To keep a 167 kg machine from rolling off its cart, a link ties it to an upright plate at the cart's front. From the plate's back face to the front of a block under the machine is 80 mm. A hand lever's M10 stud comes through an 11 mm hole in the plate and stands out 19 mm behind it; the lever is tightened with about 9 N m. In the block, an M10 thread begins 4 mm behind its face and is 26 mm deep. The link's axis runs 16 mm above the tray. A bump in a doorway may load it along its length with half the machine's weight, 820 N. One per cart makes 200 a year.

The lever clamps the plate against the end of this rod, so the end face matters more than the pull. With 9 N m on M10, the clamping force is about 9 / (0.2 × 0.010) = 4.5 kN. A 16 mm rod with its edge broken by 0.5 mm bears on the plate round the 11 mm hole with 82 mm², which is 55 MPa. It also stays 8 mm above the tray. The 820 N of a bump puts only 14 MPa on an M10 thread.

That end is tapped M10, 22 mm deep, so the 19 mm stud tightens before it bottoms. The other end has an M10 thread 18 mm long. Its shoulder seats on the block, and the first 4 mm, with the thread's run-out, lie in the block's clearance; about 13 mm engage. The body between both faces is 80 mm. I turn it from bright free-cutting bar, which leaves the outside as drawn, and blacken it.

The model, in CadQuery:

```python
"""Clamp rod, drawn upright: z = 0 is its end face on the plate, and z runs along the link's axis toward the block."""

import cadquery as cq

PITCH = {2: 0.4, 3: 0.5, 4: 0.7, 5: 0.8, 6: 1, 8: 1.25, 10: 1.5, 12: 1.75, 20: 2.5}  # metric coarse
ROD_D, ROD_L, ROD_THREAD_L = 16, 80, 18  # length


def blind_thread(body, face, m, depth):
    """Tapped blind hole in the middle of a face, drilled three pitches deeper."""
    body = body.faces(face).workplane(origin=(0, 0, 0)).hole(m, depth)
    return body.faces(face).workplane(origin=(0, 0, 0)).hole(round(m - PITCH[m], 1), depth + 3 * PITCH[m])


def turned(profile):
    """Revolves (r, z) points about z."""
    return cq.Workplane("XZ").polyline(profile).close().revolve(360, (0, 0), (0, 1))


ROD_PROFILE = [(0, 0), (ROD_D / 2 - 0.5, 0), (ROD_D / 2, 0.5), (ROD_D / 2, ROD_L), (5, ROD_L), (5, ROD_L + ROD_THREAD_L - 1), (4, ROD_L + ROD_THREAD_L), (0, ROD_L + ROD_THREAD_L)]
ROD_TAP = 22

rod = turned(ROD_PROFILE)
rod = blind_thread(rod, "<Z", 10, ROD_TAP)

result = rod
```
